Electricians open the terminal box of this motor to set its voltage, and the seal under the lid has to close again afterwards and hold IP55 against hosing. Box and lid meet in flat as-cast faces, 94 mm square with 5 mm corner radii; from their common centre, the box's mouth is 81 mm square with its corners cut off by 7 mm, the lid's hollow lies within that outline, and four M4 screws at x and y of plus and minus 42 mm pull the lid down with no metal stop between the faces. The annual need is 20,000.

Two as-cast faces need something soft between them, and it must spring back when the lid has been off. I chose 1 mm nitrile rubber. With no metal stop, the screws set the squeeze, and I plan on 0.2 mm, a fifth of the thickness.

The shape is flat with straight edges, so a steel-rule die cuts it from sheet in one stroke. It is 94.4 mm square outside, and its window follows the box's mouth, so that no rubber hangs over the terminals. That leaves a band 6.7 mm wide along each side.

The screws pass through 4.3 mm holes in the corners. Because the mouth's corners are cut off, 4.9 mm of rubber remains between each hole and the window, and water that creeps down a screw still has to cross it. Toward the outer edge 3 mm remains, enough to keep the corner from tearing when the gasket is lifted off.

The model, in OpenSCAD:

```openscad
// Lid gasket.

$fn = 96;

box = 86;
box_rim = 94;
rubber = 1;
lid_screws = [[42, 42], [-42, 42], [-42, -42], [42, -42]];

outline = [box_rim + 0.4, box_rim + 0.4, 5.2];  // width, depth, corner radius
thickness = rubber;
d = 4.3;
holes = lid_screws;

module rounded_rectangle(x, y, r) {
    offset(r = r)
        square([x - 2 * r, y - 2 * r], center = true);
}

module box_mouth() {
    mouth = box - 5;
    chamfer = 7;
    fillet = 3;

    offset(r = fillet)
        offset(delta = -fillet)
            hull() {
                square([mouth, mouth - 2 * chamfer], center = true);
                square([mouth - 2 * chamfer, mouth], center = true);
            }
}

linear_extrude(height = thickness)
    difference() {
        rounded_rectangle(outline[0], outline[1], outline[2]);
        box_mouth();
        for (p = holes)
            translate(p)
                circle(d = d);
    }
```
